A palletizing arm stands on this part, which joins its lowest joint to a steel mounting pad. The datum is the pad's face, on the arm's vertical axis.

- Below: eight M10 socket screws on a 170 mm circle; an 8 mm dowel and a relieved 8 mm pin, opposite each other, 80 mm from the axis and midway between screws.
- Above: the joint's 104 mm spigot, 17.5 mm long, with twelve radial M5 threads 9 mm from its shoulder and a 4 mm dowel on a 110 mm circle. A rubber band 20 mm wide and 2 mm thick, 132 mm outside, covers the screws.
- At the side: an M20 x 1.5 conduit gland, 25 mm across flats. Inside, a 22 x 13 mm cable connector is joined by hand. Its slack hangs to 65 mm below the pad's face, in an opening at least 120 mm wide through the pad and its support.
- Load: about 300 N m tilting at rest and 430 N m at the shoulder joint's peak, 418 N m about the vertical.
- Number needed: 120 a year.

Tilting sets the foot. On a 170 mm circle, 430 N m pulls the worst of eight screws with 4 x 430 / (8 x 0.17) = 1260 N, which is little for an M10. A 200 mm foot, 14 mm thick, carries them.

I turn the part from 6061-T6 bar; at 120 a year this saves a casting pattern. From the foot a cone rises to a 140 mm neck. Eight milled scallops, 28 mm wide, make room for the 16 mm screw heads. Seven ribs stay between them; the gland takes the place of the eighth.

The top is a socket, 104 mm by 18 mm deep, in a 128 mm sleeve. That leaves a 12 mm wall for the countersunk M5 screws, and the band lies over them. The 92 mm bore lets the connector through, and its slack hangs in the opening below. The gland gets a flat face 40 mm high, 66 mm from the axis, and 20 mm of wall to screw into.

That face is sized for tightening the gland. In a 32 mm pocket, a 25 mm hexagon, 29 mm over the corners, would leave 1.6 mm for a spanner, and the gland's 26 mm round head keeps a 25 mm socket off. So I ask the cabling's designer for a gland with the same thread and a 27 mm hexagon as its widest part. A deep socket, about 37 mm outside, then goes over it before the conduit is pushed in.

A round 40 mm pocket would end in a knife edge at the neck, so I mill the whole rib away there. Only a groove runs on into the foot, and leaves 6 mm under the gland. The foot can spare the rib: 1260 N on a screw, 14 mm from the wall, bends a strip 28 mm wide and 14 mm thick with 1260 x 14 / (28 x 14 x 14 / 6) = 19 N/mm2, and 6061-T6 yields at about 275.

The part in build123d (millimetres):

```python
"""Base."""

from build123d import *

CLEAR = {3: 3.4, 4: 4.5, 5: 5.5, 6: 6.6, 8: 9, 10: 11, 12: 13.5}  # clearance holes, ISO 273
SLIP = 0.04
PRESS, REAMED = 0.04, 0.02  # interference on a turned seat; a dowel's hole is this much under or over size
LEAD = 0.5  # lead-in chamfer
SUNK = 0.4  # a countersunk head on a round face lies this far under it
BELOW = (Align.CENTER, Align.CENTER, Align.MAX)
FLIP = Rot(180, 0, 0)
UP = (0, 0, 1)
DOWN = (0, 0, -1)
RIGHT = (1, 0, 0)
BAND_T = 2
PILOT = 2
COUPLING_PIN, COUPLING_PIN_L = 4, 8
ENCODER_T = 5
HEAD_T = 6
ENCODER_PLATE_T = 5
BOARD_PCD, BOARD_POSTS, POST_H, LONG_POST_H, TALL_POST_H = 69, (70, 135, 225, 290), 20, 22, 32
WAVE_H = 1.4  # working height of the wave washer behind the rotor's bearing


class Wide:
    """The coupling of the large joints: a spigot in a socket, with radial screws under a band"""
    D, DEPTH, BORE, BAND, SCREW, COUNT = 104, 18, 84, 20, 5, 12


class Narrow:
    """The coupling of the forearm and wrist"""
    D, DEPTH, BORE, BAND, SCREW, COUNT = 76, 14, 58, 13, 4, 8


class Large:
    """Base and shoulder joint. Z points to the output from the reducer's seat, X along the branch."""
    NAME, COUPLING, BRANCH = "Large", Wide, Wide
    OD, LENGTH, BRANCH_D, BRANCH_Z, BRANCH_X, BRANCH_SCREW = 156, 180, 132, -70, 110, 20
    RIM_D, COVER_D, COLLAR_D, FLANGE_D, OUT = 148, 120, 154, 132, 33
    # Strain wave unit, size 32, and all that follows
    GEAR, GEAR_D, GEAR_T, GEAR_PCD, GEAR_M, GEAR_SCREW, BODY_D, BODY_Z = 32, 147, 11, 132, 5, 30, 115, -32.5
    OUT_D, OUT_Z, OUT_PCD, OUT_M, OUT_SCREW = 97, 25, 72, 5, 16
    IN_D, IN_Z, IN_PCD, IN_M, HOLLOW_D, HOLLOW_BORE = 54, -39.5, 45, 4, 44, 36
    SEAT, CUP_PCD, CUP_M, CUP_SCREW, CUP_FLOOR, CUP_END = 16, 132, 4, 16, -80, -90
    MOTOR_D, STACK, GAP_D, ROTOR_BORE, HUB = 100, 25, 75, 62, 30
    BEARING, SHAFT_D, SHAFT_BORE, RACE_D, BEARING_D, BEARING_W = 6805, 25, 22, 28.8, 37, 7
    BRAKE_D, BRAKE_H, BRAKE_PCD, BRAKE_M, BRAKE_SCREW = 96, 22, 86, 4, 35
    TUBE_D, TUBE_WALL, TUBE_BEARING, TUBE_SEAT, TUBE_RACE, TUBE_BEARING_D, TUBE_BEARING_W = 20.637, 1.6, 6804, 20, 23.8, 32, 7
    WALL, ENCODER_D, OUT_PIN, OUT_SHANK, OUT_PIN_L, WAVE, LEAD_D, LANE = 6, 40, 6, 4, 16, (30.6, 36.6, 0.4), 2.2, 64
    RATIO, EFFICIENCY, GEAR_LASTING, GEAR_PEAK = 120, 0.75, 281, 459  # high-torque series: its limits for average and for repeated peak torque, N m
    TORQUE, PER_AMP, AMPS, WATTS, BRAKE, SPEED = 3.4, 0.16, 29, 850, 5, 120
    GRAMS = dict(case=3060, output=900, input=400, stack=430, windings=250, rotor=260, brake=620, disc=45, hub=35)


class Medium:
    """Elbow joint."""
    NAME, COUPLING, BRANCH = "Medium", Wide, Wide
    OD, LENGTH, BRANCH_D, BRANCH_Z, BRANCH_X, BRANCH_SCREW = 130, 148, 120, -64, 90, 16
    RIM_D, COVER_D, COLLAR_D, FLANGE_D, OUT = 124, 100, 124, 120, 28
    # Strain wave unit, size 25, and all that follows
    GEAR, GEAR_D, GEAR_T, GEAR_PCD, GEAR_M, GEAR_SCREW, BODY_D, BODY_Z = 25, 115, 9, 102, 4, 25, 90, -27.5
    OUT_D, OUT_Z, OUT_PCD, OUT_M, OUT_SCREW = 76, 21, 57, 4, 14
    IN_D, IN_Z, IN_PCD, IN_M, HOLLOW_D, HOLLOW_BORE = 42, -33.5, 35.5, 3, 35, 29
    SEAT, CUP_PCD, CUP_M, CUP_SCREW, CUP_FLOOR, CUP_END = 14, 106, 4, 16, -63, -73
    MOTOR_D, STACK, GAP_D, ROTOR_BORE, HUB = 85, 16, 63, 51, 20
    BEARING, SHAFT_D, SHAFT_BORE, RACE_D, BEARING_D, BEARING_W = 6805, 25, 22, 28.8, 37, 7
    BRAKE_D, BRAKE_H, BRAKE_PCD, BRAKE_M, BRAKE_SCREW = 76, 19, 66, 4, 30
    TUBE_D, TUBE_WALL, TUBE_BEARING, TUBE_SEAT, TUBE_RACE, TUBE_BEARING_D, TUBE_BEARING_W = 20.637, 1.6, 6804, 20, 23.8, 32, 7
    WALL, ENCODER_D, OUT_PIN, OUT_SHANK, OUT_PIN_L, WAVE, LEAD_D, LANE = 4, 40, 5, 4, 14, (30.6, 36.6, 0.4), 2, 54.5
    RATIO, EFFICIENCY, GEAR_LASTING, GEAR_PEAK = 120, 0.75, 140, 217  # high-torque series, N m
    TORQUE, PER_AMP, AMPS, WATTS, BRAKE, SPEED = 1.7, 0.16, 15, 430, 2.5, 120
    GRAMS = dict(case=1428, output=420, input=200, stack=202, windings=190, rotor=133, brake=340, disc=26, hub=31)


class Small:
    """Wrist and tool joint."""
    NAME, COUPLING, BRANCH = "Small", Narrow, Narrow
    OD, LENGTH, BRANCH_D, BRANCH_Z, BRANCH_X, BRANCH_SCREW = 100, 128, 92, -68, 64, 14
    RIM_D, COVER_D, COLLAR_D, FLANGE_D, OUT = 96, 76, 92, 92, 26
    # Strain wave unit, size 17, and all that follows
    GEAR, GEAR_D, GEAR_T, GEAR_PCD, GEAR_M, GEAR_SCREW, BODY_D, BODY_Z = 17, 84, 7, 74, 3, 20, 64, -28.5
    OUT_D, OUT_Z, OUT_PCD, OUT_M, OUT_SCREW = 54, 20, 40, 3, 12
    IN_D, IN_Z, IN_PCD, IN_M, HOLLOW_D, HOLLOW_BORE = 32, -35.5, 25.5, 3, 24, 19
    SEAT, CUP_PCD, CUP_M, CUP_SCREW, CUP_FLOOR, CUP_END = 10, 78, 3, 12, -60, -68
    MOTOR_D, STACK, GAP_D, ROTOR_BORE, HUB = 60, 10, 43, 33, 15
    BEARING, SHAFT_D, SHAFT_BORE, RACE_D, BEARING_D, BEARING_W = 6803, 17, 14, 19.9, 26, 5
    BRAKE_D, BRAKE_H, BRAKE_PCD, BRAKE_M, BRAKE_SCREW = 56, 16, 48, 3, 25
    TUBE_D, TUBE_WALL, TUBE_BEARING, TUBE_SEAT, TUBE_RACE, TUBE_BEARING_D, TUBE_BEARING_W = 12.7, 1.2, 6801, 12, 14.9, 21, 5
    WALL, ENCODER_D, OUT_PIN, OUT_SHANK, OUT_PIN_L, WAVE, LEAD_D, LANE = 4, 30, 3, 2.5, 10, (21.4, 25.6, 0.3), 1.8, 41.5
    RATIO, EFFICIENCY, GEAR_LASTING, GEAR_PEAK = 100, 0.65, 39, 54
    TORQUE, PER_AMP, AMPS, WATTS, BRAKE, SPEED = 0.5, 0.095, 9, 200, 0.6, 234
    GRAMS = dict(case=680, output=200, input=120, stack=68, windings=65, rotor=45, brake=160, disc=11, hub=19)


for s, standoff in ((Large, ("Tall standoff", TALL_POST_H)), (Medium, ("Long standoff", LONG_POST_H)), (Small, ("Standoff", POST_H))):
    s.STANDOFF, s.POST_H = standoff
    s.RATED = min(round(s.TORQUE * s.RATIO * s.EFFICIENCY), s.GEAR_LASTING)
    s.PEAK = min(round(s.AMPS * s.PER_AMP * s.RATIO * s.EFFICIENCY), s.GEAR_PEAK)
    s.STACK_Z = s.IN_Z - 4  # front of stator and rotor
    s.LEAD_Z = s.STACK_Z - s.STACK - 4.8  # where the motor's lead leaves its cup
    s.PLATE_Z = s.CUP_END - s.BRAKE_H  # front of the encoder plate
    s.HEAD_Z = s.PLATE_Z - ENCODER_PLATE_T
    s.BOARD_Z = s.HEAD_Z - s.POST_H  # 3 or more behind the cable tube's bearing
    s.TUBE_END = s.HEAD_Z - 2 * HEAD_T - s.TUBE_BEARING_W
    s.TUBE_BORE = s.TUBE_D - 2 * s.TUBE_WALL
    s.TUBE_FIT = s.TUBE_SEAT + 0.01  # k5 for its bearing; the output flange is pressed on the same size
    s.RING_Z = [s.HEAD_Z - k * HEAD_T - (HEAD_T + ENCODER_T) / 2 for k in (0, 1)]  # backs of the motor's and the output's encoder ring
    s.HEAD_X = 2 - s.ENCODER_D / 2  # the flat on the encoder plate against which the read heads lie
    s.WAVE_Z = s.CUP_FLOOR - s.BEARING_W - WAVE_H
    s.COLLAR_H = s.OUT_Z - PILOT - 0.5
    s.COLLAR_SEAT = s.COLLAR_H - s.GEAR_M - 1  # under the heads of the reducer's screws
    s.WEB_Z = s.OUT + 2  # under the heads of the output's screws
    s.JOURNAL = s.SHAFT_D - SLIP  # for the brake's hub
    s.RING_BORE = (s.SHAFT_D - 1, s.TUBE_SEAT)  # of the motor's and the output's encoder ring, as they are bought
    s.RING_SEAT = [bore + PRESS for bore in s.RING_BORE]  # each ends at a shoulder
BASE_D, BASE_H, BASE_FOOT, BASE_PCD, BASE_SCALLOP, BASE_BORE = 200, 66, 14, 170, 28, 92
BASE_DOWEL = 80
BASE_DOWEL_D = 8
BASE_GLAND_Z = 26
BASE_GLAND_X = 66
BASE_GLAND_FACE = 40  # lets a 27 mm socket in
BASE_GLAND_GAP = 54  # runs out into the scallops on both sides


def half_section(*corners):
    """Half the section of a round piece, from corners (diameter, z); a third number chamfers that corner."""
    points = [Vector(c[0] / 2, c[1]) for c in corners]
    outline = []
    for k, corner in enumerate(corners):
        neighbours = (points[k - 1], points[(k + 1) % len(points)])
        outline += [points[k] + (n - points[k]).normalized() * corner[2] for n in neighbours] if corner[2:] else [points[k]]
    with BuildSketch(Plane.XZ) as section:
        with BuildLine():
            Polyline(*outline, close=True)
        make_face()
    return section.sketch


def facing(point, way, x=None):
    """A place at a point whose Z looks that way."""
    return Plane(point, x_dir=x, z_dir=way).location


def circle_of(pcd, count, z=0, start=0, way=UP):
    """Places on a bolt circle."""
    return [Rot(0, 0, start + 360 * k / count) * facing((pcd / 2, 0, z), way, RIGHT) for k in range(count)]


def round_about(d, count, z):
    """Places evenly round a cylinder, looking outward."""
    return [Rot(0, 0, 360 * (k + 0.5) / count) * facing((d / 2, 0, z), RIGHT, UP) for k in range(count)]


def within(frame, places):
    return [frame * place for place in places]


def drill(places, d, depth, start=0.25):
    """Holes that enter at these places, against their Z."""
    with Locations(*[place * Pos(0, 0, start) for place in places]):
        Cylinder(d / 2, depth + start, align=BELOW, mode=Mode.SUBTRACT)


def countersink(places, m, depth, sunk=0.0):
    """Holes for ISO 10642 screws."""
    mouth = 2.24 * m + 2 * (sunk + LEAD)
    drill(places, CLEAR[m], depth)
    with Locations(*[place * Pos(0, 0, LEAD) for place in places]):
        Cone(CLEAR[m] / 2, mouth / 2, (mouth - CLEAR[m]) / 2, align=BELOW, mode=Mode.SUBTRACT)


def coupling_screws(c, d):
    return round_about(d, c.COUNT, c.DEPTH / 2 - (0 if c is Wide else 0.5))


def coupling_pin(c, z, way=UP, angle=0):
    return circle_of(c.D + COUPLING_PIN + 2, 1, z, angle, way)


def base_gland():
    return facing((BASE_GLAND_X, 0, BASE_GLAND_Z), RIGHT, UP)


def base_dowels(z, way):
    return circle_of(2 * BASE_DOWEL, 2, z, 90, way)


c, sleeve, neck = Wide, Large.FLANGE_D - 2 * BAND_T, BASE_H - Wide.BAND
with BuildPart() as base:
    revolve(half_section(
        (BASE_BORE, 0, 1), (BASE_D, 0, 1), (BASE_D, BASE_FOOT), (Large.FLANGE_D + 8, neck), (sleeve, neck), (sleeve, BASE_H), (c.D, BASE_H, LEAD),
        (c.D, BASE_H - c.DEPTH), (BASE_BORE, BASE_H - c.DEPTH)), Axis.Z)
    with BuildSketch(Plane.XY.offset(BASE_FOOT)):  # scallops for the bolts leave eight ribs
        with PolarLocations(BASE_PCD / 2 + 12, 8, 22.5):
            SlotCenterToCenter(24, BASE_SCALLOP)
    extrude(amount=neck - BASE_FOOT, mode=Mode.SUBTRACT)
    drill(circle_of(BASE_PCD, 8, BASE_FOOT, 22.5), CLEAR[10], BASE_FOOT)
    drill(base_dowels(0, DOWN), BASE_DOWEL_D + REAMED, 10)
    drill(coupling_pin(c, BASE_H), COUPLING_PIN + REAMED, COUPLING_PIN_L / 2 + 1.5)
    with BuildSketch(Plane((BASE_GLAND_X, 0, BASE_GLAND_Z), x_dir=UP, z_dir=RIGHT)):  # the gland's face takes one rib, and a groove in the foot
        Circle(BASE_GLAND_FACE / 2)
        with Locations((BASE_FOOT - BASE_GLAND_Z, 0)):
            Rectangle(BASE_H, BASE_GLAND_GAP, align=(Align.MIN, Align.CENTER))
    extrude(amount=BASE_D, mode=Mode.SUBTRACT)
    drill([base_gland()], 20, BASE_GLAND_X - BASE_BORE / 2 + 2)
    countersink(within(Pos(0, 0, BASE_H) * FLIP, coupling_screws(c, sleeve)), c.SCREW, (sleeve - c.D) / 2 + 1, SUNK)

result = base.part
```
